A patient's harness hangs from an aluminium bar, a 16 mm plate 486 mm long, which swings at head height, so its narrow edges need padding all round; two of these pads, one from each face, share the plate's thickness, and 80 are needed a year. A 4 mm foam sheet covers each face of the plate out to the pads' outer edge; on top it has two ears, 12 mm wide and 6 mm high, 47 mm to either side of the middle. Measured from the middle of the plate's lower edge, its ends are 49 mm high, its top slopes up to 89 mm over the middle, and a 28 mm wide boss rises to 96 mm, where a swivel 24 mm across is screwed in and must turn freely.

The pad is a flat ring of closed-cell foam, which is soft, doesn't soak up sweat and can be wiped. It is 7 mm wide round the plate's edge, so the padded bar becomes 500 mm long.

Each pad is 8 mm thick, half of the plate, so two together lie flush with both faces. The inner edge follows the plate's outline, so the glue holds it everywhere except at the boss.

At the top the ring is open for 41 mm. That leaves more than 8 mm on each side of the swivel, and the foam can't drag on it. A small ear rises 6 mm on each side of the opening.

The shape is flat and has one thickness, so it is laser-cut from sheet without a tool.

The model, in CadQuery:

```python
"""Bar rim, flat in x and y about the middle of its own lower edge, which lies 7 mm below the plate's."""

import cadquery as cq

BAR_HALF, BAR_Z, BAR_END_Z, BAR_TOP, BAR_CROWN = 250, -848, -785, -745, 55
CORE_T = 16
PAD_RIM = 7
BAR_EAR = (47, 12, 6)  # the two ears on the top edge, as on the face sheets: x of the middle, width, height


def both_sides(half):
    """A closed outline from its +x half."""
    return half + [(-x, y) for x, y in reversed(half) if x]


BAR_H = BAR_TOP - BAR_Z


def bar_outline():
    end = BAR_END_Z - BAR_Z
    points = both_sides([(BAR_HALF, 0), (BAR_HALF, end), (BAR_HALF - 28, end), (BAR_CROWN, BAR_H)])
    return (
        cq.Sketch()
        .polygon(points + points[:1])
        .vertices("not (<X or >X)")
        .fillet(60)
        .reset()
        .vertices("<X or >X")
        .fillet(9)
        .reset()
    )


rim_outline = bar_outline().wires().offset(-PAD_RIM, mode="s").reset()
rim = cq.Workplane("XY").placeSketch(rim_outline).extrude(CORE_T / 2)

x, width, height = BAR_EAR
ears = (
    cq.Workplane("XY")
    .pushPoints([(-x, BAR_H), (x, BAR_H)])
    .rect(width, 2 * height)
    .extrude(CORE_T / 2)
    .edges("|Z")
    .fillet(4)
)
gap = cq.Workplane("XY").center(0, BAR_H).rect(41, 2 * PAD_RIM + 2).extrude(CORE_T / 2)

result = rim.union(ears).cut(gap)
```
